At the end of a model spacecraft's small-dish arm, a second motor stands at right angles to the arm and tilts a dish of a few grams; this part joins the two and is in full view. The arm is an 11.11 mm tube with a 7.9 mm bore, through which the leads of motor and encoder run. The motor is 10 mm across and 17 mm long, its output face lies 23 mm from the arm's axis, and its leads leave at the back. A ring encoder, 16 mm across with a 6.4 mm hole, is bonded to the output end, and its lead returns into the arm through a 4 mm rubber sleeve. The motor must be replaceable. Two a year, in dry indoor use.

The dish weighs grams, so the leads decide the shape. I turn a 16 mm barrel from 6061 bar, the encoder's own diameter, so that the two read as one cylinder.

From the output end a 10.1 mm bore takes the motor's full 17 mm and stops on a shoulder 6 mm from the arm's axis. A narrower 8 mm bore goes on past that axis as a chamber where the leads turn the corner. The arm's socket is drilled from the side, 11.3 mm across and 5 mm deep, and its point breaks into the chamber, which opens the way into the tube. The 0.1 mm round the arm is for adhesive.

A 4 mm hole in the flank lets the encoder's lead back in. An M2 set screw, 15 mm from the arm's axis, clamps the motor and lets it be drawn out again, but only once the dish and then the encoder are off: the encoder's 6.4 mm hole doesn't pass a 10 mm motor. So the encoder must be bonded with three dots of soft silicone, which a thin blade cuts, and not with a hard adhesive.

The model, in CadQuery:

```python
"""Dish elbow."""

import math
import cadquery as cq

EYELET_D = 4
ARM_SOCKET = 5
ELBOW_D, ELBOW_Z, SMALL_MOTOR_D, SMALL_MOTOR_Z, ELBOW_SCREW_Z, ELBOW_LEAD_Z = 16, (-7, 23), 10, 6, 15, 1.5
SOCKET_D = 11.3
SCREW_D = 2
EDGE = 0.4
STEP_EDGE = 0.35  # a third of the motor's ledge

r = ELBOW_D / 2
motor_r = SMALL_MOTOR_D / 2 + 0.05
bottom, top = ELBOW_Z

# half section (r, z), with its square outer corners chamfered
ELBOW = [
    (0, bottom),
    (r - EDGE, bottom),
    (r, bottom + EDGE),
    (r, top - EDGE),
    (r - EDGE, top),
    (motor_r + EDGE, top),
    (motor_r, top - EDGE),
    (motor_r, SMALL_MOTOR_Z),
    (4 + STEP_EDGE, SMALL_MOTOR_Z),
    (4, SMALL_MOTOR_Z - STEP_EDGE),
    (4, -3),
    (0, -3),
]
piece = cq.Workplane("XZ").polyline(ELBOW).close().revolve(360, (0, 0), (0, 1))

# blind socket for the arm, with the drill's point
socket = (
    cq.Workplane("XZ")
    .polyline([
        (-r - 1, 0),
        (-r - 1, SOCKET_D / 2),
        (-r + ARM_SOCKET, SOCKET_D / 2),
        (-r + ARM_SOCKET + 0.3 * SOCKET_D, 0),
    ])
    .close()
    .revolve(360, (0, 0), (1, 0))
)

# hole for the lead's eyelet
lead = cq.Workplane("XZ", origin=(0, r + 1, ELBOW_LEAD_Z)).circle(EYELET_D / 2).extrude(5 + 1)

# screw hole through the motor's wall
c, s = math.cos(math.radians(45)), math.sin(math.radians(45))
screw = (
    cq.Workplane(cq.Plane(origin=(r * c, r * s, ELBOW_SCREW_Z), xDir=(0, 0, 1), normal=(-c, -s, 0)))
    .workplane(offset=-1)
    .circle(SCREW_D / 2)
    .extrude(3.5 + 1)
)

result = piece.cut(socket).cut(lead).cut(screw)
```
